Please design the outer race for the large ball bearing on the drive side of a geared bicycle hub. 50,000 a year.

Datum: the hub shell's right end face and its axis; outward is positive. The aluminium shell has a 79.0 mm bore, 15 mm deep from that face, with a 0.6 mm chamfer at its mouth, and the face is flat and free out to 89 mm. The race must stay fixed in it for life.

The bearing has 30 balls of 4.76 mm on a 74.6 mm pitch circle, centred at +2.6 mm. Contact is at 45 degrees, with the race backing the balls from the inward side. Load is about 700 N radial.

Gears 69.8 mm across pass through the race at assembly. A plastic cover pushes over its outside: 82.5 mm bore, with a bead 0.8 mm wide centred at +2.0 mm that reaches in to 81.8 mm and must snap home.

A ball track needs a hard skin on a tough ring, so this is 16MnCr5, forged, turned, carburised to 60 HRC and ground. Seat and track are ground in one holding, so that they run true to each other.

The seat is 79.1 mm across and 7 mm long, a 0.1 mm press fit in the shell. A lip 82.6 mm across stops on the shell's face and sets the track's height. The track has a radius of 0.53 ball diameters and is open outward, so the wheel reaches it along the axis.

The bore below is 71.6 mm, which passes the gears with 0.9 mm a side. The lip stands 5 mm high and is 1.6 mm thick beside the balls. Its outer edge is chamfered to lead the cover on. A groove 1.5 mm wide and 0.5 mm deep takes the bead, and leaves 1.1 mm of steel behind it.

The part in CadQuery (millimetres):

```python
"""Right cup."""

from math import pi, sin
import cadquery as cq

RUN = 0.1
RING_R = 34.9
RIGHT_BALLS = (4.76, 30, 39.7, 29.6)
CONFORMITY = 0.53
RIGHT_CUP_R, CUP_LIP_R, CUP_LIP_L, CUP_SEAT_L, BEAD_Z, BEAD_H, BEAD_GROOVE_W = 39.5, 41.3, 5, 7, 1.8, 0.4, 1.5
RIGHT_FLANGE_Z = 27


def track(balls):
    """Radius of a ball track, and how far its walls stand from the balls' centres at 45 degrees of contact."""
    radius = CONFORMITY * balls[0]
    return radius, radius - (radius - balls[0] / 2) * sin(pi / 4)


RIGHT_TRACK, RIGHT_REACH = track(RIGHT_BALLS)
RIGHT_CUP_SEAT_R = RIGHT_CUP_R + 0.05
RIGHT_TRACK_Z = RIGHT_BALLS[3] - RIGHT_REACH - RIGHT_FLANGE_Z

cup = (
    cq.Workplane("XZ")
    # outside: seat and lip
    .moveTo(RIGHT_CUP_SEAT_R - 0.3, -CUP_SEAT_L)
    .lineTo(RIGHT_CUP_SEAT_R, 1 - CUP_SEAT_L)
    .lineTo(RIGHT_CUP_SEAT_R, -0.6)
    .tangentArcPoint((0.6, 0.6))
    .lineTo(CUP_LIP_R, 0)
    .lineTo(CUP_LIP_R, CUP_LIP_L - 1)
    .lineTo(CUP_LIP_R - 0.6, CUP_LIP_L)
    # inside: ball track and bore
    .lineTo(RIGHT_BALLS[2], CUP_LIP_L)
    .lineTo(RIGHT_BALLS[2], RIGHT_TRACK_Z + RIGHT_TRACK)
    .tangentArcPoint((-RIGHT_TRACK, -RIGHT_TRACK))
    .lineTo(RING_R + 0.9, RIGHT_TRACK_Z)
    .lineTo(RING_R + 0.9, -CUP_SEAT_L)
    .close()
    .revolve(360, (0, 0, 0), (0, 1, 0))
)

# groove for the dust cap's bead
groove = (
    cq.Workplane("XZ")
    .center(CUP_LIP_R, BEAD_Z)
    .rect(2 * (BEAD_H + RUN), BEAD_GROOVE_W)
    .revolve(360, (-CUP_LIP_R, 0, 0), (-CUP_LIP_R, 1, 0))
)

result = cup.cut(groove)
```
